- Carries six electronic modules inside a dry round housing, and leads their heat away. Datum: housing axis, mm.
- Rests on four posts, 16 across, at (±70, ±70), each with an M4 rod through it. More posts stand on top.
- Modules, long side along x, each with two M3 threads on its centre line: three of 50 x 26 at (-72, 0 and ±32), threads ±19; 64 x 64 at (0, 68), ±26; 58 x 42 at (72, 0), ±23; 60 x 36 at (0, -62), ±24.
- The housing's 275 bore slides down over it. Leads up to 2.5 thick rise outside its rim, and about a dozen thin ones pass near the axis.
- Modules weigh 0.35 kg together; hauling doubles that load.
- Ten are needed each year.

With only 7 N to carry, heat and cables set the shape. A flat disc of 2 mm 5052-H32 is laser cut and tumbled. It stays bare, since the housing is dry.

The outermost corner of a module or post lies about 107 mm from the axis. A 118 mm radius covers them all and leaves 19.5 mm to the sliding bore for the rising leads. A 48 mm hole in the middle passes the others.

Four 4.5 mm holes take the rods. The posts clamp the sheet from both sides there, which also gives the heat its way out. Twelve 3.4 mm holes let the modules be screwed on from below.

The part in FreeCAD (millimetres):

```python
"""Lower deck."""

import FreeCAD as App
import Part
from FreeCAD import Vector

DECK_R = 118
DECK_T = 2
DECK_HOLE = 48
DECK_POST = 70
# Units: x, y, length, width, height
CONVERTERS = [(-72, y, 50, 26, 13) for y in (-32, 0, 32)]
GYRO, INERTIAL, RADIO = (0, 68, 64, 64, 24), (72, 0, 58, 42, 20), (0, -62, 60, 36, 12)
CLEAR = {2.5: 2.9, 3: 3.4, 4: 4.5, 5: 5.5, 6: 6.6, 8: 9, 10: 11}
SIDES, CORNERS = (1, -1), [(1, 1), (-1, 1), (1, -1), (-1, -1)]


def holes(points, d):
    """Round holes through the deck."""
    return [Part.makeCylinder(d / 2, DECK_T + 2, p - Vector(0, 0, 1)) for p in points]


def unit_points(units):
    return [Vector(x + s * (length / 2 - 6), y, 0)
            for x, y, length, width, height in units for s in SIDES]


POST_POINTS = [Vector(a * DECK_POST, b * DECK_POST, 0) for a, b in CORNERS]
LOWER_UNITS = [*CONVERTERS, GYRO, INERTIAL, RADIO]
units = LOWER_UNITS

part = Part.makeCylinder(DECK_R, DECK_T)
part = part.cut(
    holes([Vector(0, 0, 0)], DECK_HOLE)
    + holes(POST_POINTS, CLEAR[4])
    + holes(unit_points(units), CLEAR[3])
)

result = part
Part.show(result)
```
